Purpose: carry the tail rotor of a model helicopter and shelter the belt that drives it.

Measured rearward from the main shaft:
- Front clamp: 25 mm bore, from 100 to 163 mm. A 3.9 mm peg on its left side stands at 132 mm.
- Tail clamp: 25 mm bore, from 866 to 926 mm, with a like peg on the left at 877 mm. The tail mechanism begins right behind it.
- The pegs keep the tail square. The belt is tensioned by moving the tail up to 4 mm either way.
- The belt inside sweeps a circle of 17.3 mm diameter.
- The tail rotor, at 945 mm, pushes sideways with 15.9 N at most.
- No more than 100 g, as the machine must balance at the main shaft.
- Visible part, used outdoors; 1,500 a year.

Both clamps ask for a 25 mm round, and the belt needs it hollow: drawn 6063-T6 tube, sawn to 824 mm. The alloy polishes well.

The wall is 0.5 mm. Where the tube leaves the front clamp, the moment is 15.9 N × 0.782 m = 12.4 N m. The section has 231 mm³, which gives 54 MPa. The tube weighs 86 g. A 1 mm wall would weigh 168 g and break the limit. The 24 mm bore leaves more than 3 mm round the belt.

A slot 4 mm wide and 12 mm long takes the front peg, so the boom can slide 4 mm either way but not turn. A 4 mm round hole takes the tail peg. Both are cut through the left wall only, in one set-up, because any twist between them would tilt the tail rotor. They lie inside the clamps, away from the highest stress.

CAD program (CadQuery, mm):

```python
"""Boom."""

import cadquery as cq

BOOM_D, BOOM_WALL, BOOM_X = 25, 0.5, (-102, -926)
BOOM_KEY_D, BOOM_KEYS_X, BOOM_SLIDE = 4, (-132, -877), 8  # pegs on the left square the tail; the front one runs in a slot, to tension the belt

boom = (
    cq.Workplane("YZ", origin=(BOOM_X[1], 0, 0))
    .circle(BOOM_D / 2)
    .circle(BOOM_D / 2 - BOOM_WALL)
    .extrude(BOOM_X[0] - BOOM_X[1])
)

front, rear = BOOM_KEYS_X
slot = cq.Workplane("XZ", origin=(front, 0, 0)).slot2D(BOOM_SLIDE + BOOM_KEY_D, BOOM_KEY_D).extrude(-BOOM_D)
hole = cq.Workplane("XZ", origin=(rear, 0, 0)).circle(BOOM_KEY_D / 2).extrude(-BOOM_D)

result = boom.cut(slot).cut(hole)
```
